Shoppers take snacks, up to 7.5 kg, from a round tray on a robot's mast, and this part is the surface that the goods lie on. Heights count from the top of a steel plate with six arms, 28 mm wide and reaching 138 mm from the axis, each with an M3 thread at 125 mm and a screw's tip flush at 105 mm. A 50 mm mast rises through the middle, with a 74 mm collar round its foot, 30 mm high. Outside stands the tray's wall, 149.4 mm in radius at 43 mm height, where a clear guard ring, 147.9 mm in outer radius and 1.5 mm thick, must be seated. It is wiped daily; build 1,000 a year.

One moulded dish covers plate, screws and collar, and leaves a smooth surface to wipe, with its six screw pockets plugged. It is ABS with a 2.5 mm wall.

The floor lies 14.5 mm above the plate. In the middle it rises to 33.5 mm and clears the collar by 1 mm, closing to 0.3 mm round the mast. At the edge it climbs to a 12 mm wide ledge at 43 mm, on which the guard is glued. The rim stops 1.5 mm short of the tray's wall.

Six radial ribs carry the goods' 74 N straight down to the steel arms. They are 1.4 mm thick at the foot and 1.7 mm at the floor, about two thirds of the wall, to limit sink marks. Each is relieved at 105 mm for the screw's tip.

Six sunk bosses at 125 mm take M3 screws from above, their heads below the floor. Left open, their pockets would be holes 8.8 mm wide and 11.5 mm deep, where crumbs gather and no cloth reaches. So six silicone plugs, cut 4.7 mm long from 9 mm cord, are pressed in after the screws. Each stands on a step 5 mm below the floor, which keeps a finger from pushing it deeper; squeezed to 8.7 mm across, it grows to 5 mm and ends flush. Below the step the pocket is 7 mm wide, for the screw's 5.7 mm head. A small hook pulls the plugs out when the dish has to come off. Ribs, bosses and pockets all lie along the axis, so the mould needs no slides.

CAD program (build123d, mm):

```python
"""Upper liner."""

import math
from build123d import *

CUT = Mode.SUBTRACT
CLEAR = {2: 2.4, 2.5: 2.9, 3: 3.4, 4: 4.5, 5: 5.5}  # clearance holes; a hole at a screw's own size is tapped


def polar(r, bearing):
    return r * math.sin(math.radians(bearing)), -r * math.cos(math.radians(bearing))


def circle(d, count, first=0, centre=(0, 0)):
    return [tuple(c + v for c, v in zip(centre, polar(d / 2, first + 360 * k / count))) for k in range(count)]


WALL = 3
THIN = 2.5
UPPER_TRAY = dict(z=653, height=62, r=150, flare=3, hollow=12)  # z: its underside above the shop floor; height: from there to its rim
GUARD_SEAT = 13
RIM_PLAY = 1.5
ARMS = 6
TUB_SCREW_D = 210
LINER_SCREW_D = 250
LINER_RISE = 12
PLUG_DEEP = 5  # from the floor to the step that a screw pocket's plug stands on
MAST_D = 50
COLLAR_D = 74
COLLAR_H = 30
PLATE_T = 3


def facing(bearing, r=0, z=0):
    """The upright plane that looks out at that bearing."""
    return Plane((*polar(r, bearing), z), x_dir=(*polar(1, bearing + 90), 0), z_dir=(*polar(1, bearing), 0))


def outline(points, plane=Plane.XY):
    """A closed sketch through (x, y) or (x, y, corner radius)."""
    with BuildSketch(plane) as sketch:
        with BuildLine():
            Polyline([p[:2] for p in points], close=True)
        make_face()
        for x, y, r in (p for p in points if len(p) == 3):
            fillet(sketch.vertices().sort_by_distance((x, y, 0))[0], r)
    return sketch.sketch


def oblong(x0, x1, y0, y1, r=0):
    return [(x, y, r) if r else (x, y) for x, y in ((x0, y0), (x1, y0), (x1, y1), (x0, y1))]


def prism(points, z0, z1, plane=Plane.XY, mode=Mode.ADD, draft=0):
    """Extrudes an outline from z0 to z1 along the plane's normal; with draft it narrows on the way."""
    way = plane.z_dir * math.copysign(1, z1 - z0)
    face = outline(points, plane.offset(z0)).face()
    extrude(face if face.normal_at().dot(way) > 0 else -face, abs(z1 - z0), taper=draft, mode=mode)


def bosses(spots, d, z0, z1, plane=Plane.XY, mode=Mode.ADD, draft=0):
    """Round bosses of diameter d at z0; with draft they narrow toward z1."""
    length, flip = abs(z1 - z0), Rot(180 * (z1 < z0), 0, 0)
    with Locations(*[plane.location * Pos(x, y, (z0 + z1) / 2) * flip for x, y in spots]):
        if draft:
            Cone(d / 2, d / 2 - length * math.tan(math.radians(draft)), length, mode=mode)
        else:
            Cylinder(d / 2, length, mode=mode)


def holes(spots, d, z0, z1, plane=Plane.XY, draft=0):
    bosses(spots, d, z0, z1, plane, CUT, draft)


def turn(profile, start=0, end=360, mode=Mode.ADD):
    """Revolves an (r, z) profile about z, from one bearing to another."""
    revolve(outline(profile, facing(start - 90)), Axis.Z, end - start, mode=mode)


def tray_wall(tray, z):
    """Outside radius of a tray's rim at height z above its underside."""
    return tray["r"] + tray["flare"] * z / tray["height"]


def guard_foot(tray):
    return tray_wall(tray, tray["height"] - GUARD_SEAT) - WALL - RIM_PLAY


def liner_top(tray):
    """The liner's upper side from the mast outward; z counts from the tray plate's top."""
    floor, ledge, hub = LINER_RISE + THIN, tray["height"] - GUARD_SEAT - WALL - PLATE_T, COLLAR_H + 1 + THIN
    rim = guard_foot(tray)
    wall = rim - tray["hollow"]
    return [(MAST_D / 2 + 0.3, hub), (COLLAR_D / 2 + 3.5, hub, 3.5), (COLLAR_D / 2 + 4.2, floor, 2), (wall - 1.5, floor, 3), (wall, ledge, THIN), (rim, ledge)]


def liner_pockets():
    """Room for the screws' heads, and above a step for silicone plugs, 9 across, that end flush with the floor."""
    spots, step = circle(LINER_SCREW_D, ARMS, 30), LINER_RISE + THIN - PLUG_DEEP
    with BuildPart() as pockets:
        bosses(spots, 7, WALL, step + 1, draft=-1)
        bosses(spots, 8.6, step, LINER_RISE + 4, draft=-1)
    return pockets.part


tray = UPPER_TRAY

(r0, z0), (r1, _, _), (r2, z2, _), (r3, _, _), (r4, z4, _), (r5, _) = top = liner_top(tray)
under = [(r5, z4 - THIN), (r4 + THIN, z4 - THIN), (r3 + THIN, z2 - THIN, 5.5), (r2 - THIN, z2 - THIN, 4.5), (r1 - THIN, z0 - THIN, 1), (r0, z0 - THIN)]
with BuildPart() as inner:
    turn(top + under)
    bosses(circle(LINER_SCREW_D, ARMS, 30), 12.4, 0, LINER_RISE + 1, draft=-1)
    for k in range(ARMS):
        prism(oblong(-0.7, 0.7, -LINER_SCREW_D / 2 + 5, -50), 0, LINER_RISE + 1, Plane.XY.rotated((0, 0, 30 + 360 * k / ARMS)), draft=-0.7)
    add(liner_pockets(), mode=CUT)
    holes(circle(LINER_SCREW_D, ARMS, 30), CLEAR[3], 0, 5)
    holes(circle(TUB_SCREW_D, ARMS, 30), 8, 0, 2, draft=10)

result = inner.part
```
